- The tube carries one rotor of a spraying drone, out from a folding joint.
- Inner end: bonded 62 mm deep in the joint's 35.3 mm socket. Two 4 mm blind rivets back the bond, 16 mm from the tube's end, 50° to each side of the direction the arm folds to.
- Outer end: gripped over its last 82 mm by a 35 mm saddle and clamp. A 5 mm peg above and one below enter the tube, 37.5 mm from its end.
- Length between the two ends: 546 mm.
- The motor's axis lies along the pegs, and must stand 84° from the fold direction, not 90°, so that the rotor leans 6°.
- Load: 132 N of lift, 592 mm beyond the socket's mouth.
- Power leads run inside in a 9.5 mm bundle.
- Cost matters more than the last 100 g. 10,000 a year.

Lift bends the tube most at the socket's mouth: 132 × 592 = 78 N·m. A 35 × 1.5 mm tube has a section modulus of 1,268 mm³, so it sees 62 MPa, far below the yield of 6061-T6. As a plain cantilever it would bend about 6 mm at the motor.

Carbon tube would save about 100 g here, but costs several times as much, so aluminium wins. The bore of 32 mm leaves the lead bundle ample room.

The tube is stock, sawn to 546 mm, and all its accuracy lies in the drilling jig. One 5.2 mm hole goes through both walls for the pegs. Two 4.1 mm rivet holes go through one wall each, at 34° and 134° from the peg line. Their middle is 84°, so these holes alone set the rotor's 6° lean, and nobody has to align it at assembly. Black anodising follows the drilling, so the holes' edges are covered too.

Without a mark, nothing tells this tube from the left front one, its mirror image, which fits the same joint, saddle and clamp. A mixed-up tube leans the rotor 6° the wrong way, 12° from where it should stand, and its thrust then turns the drone against the steering. So after anodising, a laser marks an "R", 5 mm high, on the side that faces up, 100 mm from the outer end, where the clamp leaves it in sight. The marking nest has pins for the peg holes and for one rivet hole, which a left tube misses by 3.7 mm, so no tube gets the wrong letter. At assembly the motor's saddle goes on the lettered side. The left tube's designer is asked for an "L" of the same size in the same place.

The part in FreeCAD (millimetres):

```python
"""Right front arm tube. It stands on its inner end: z runs outward along the arm, and x up along the pegs to the motor."""

import FreeCAD as App
import Part
from FreeCAD import Vector

TUBE_D, TUBE_WALL, TUBE_START, TUBE_END = 35, 1.5, 30, -108
TUBE_KEY_X, TUBE_KEY_D = -145.5, 5  # pegs in the motor base and its clamp enter the tube
RIVET_X, RIVET_D, RIVET_SPREAD = 46, 4.1, 50  # two rivets set each motor's roll and back the glue up
FRONT_ROLL = 6
REACH = 684
X, Z = Vector(1, 0, 0), Vector(0, 0, 1)


def peg(at, way, length, diameter):
    """A round boss or pin."""
    return Part.makeCylinder(diameter / 2, length, at, way)


# after anodising, a laser marks it "R" on its +x side, at z = 446
length = REACH + TUBE_END - TUBE_START
tube = Part.makeCylinder(TUBE_D / 2, length).cut(Part.makeCylinder(TUBE_D / 2 - TUBE_WALL, length))

holes = [peg(Z * (REACH + TUBE_KEY_X - TUBE_START) - X * (TUBE_D / 2), X, TUBE_D + 1, TUBE_KEY_D + 0.2)]
for side in (1, -1):
    way = App.Rotation(Z, 90 - FRONT_ROLL + side * RIVET_SPREAD).multVec(X)
    holes.append(peg(Z * (RIVET_X - TUBE_START) + way * (TUBE_D / 2), way * -1, 3, RIVET_D))

result = tube.cut(holes)
Part.show(result)
```
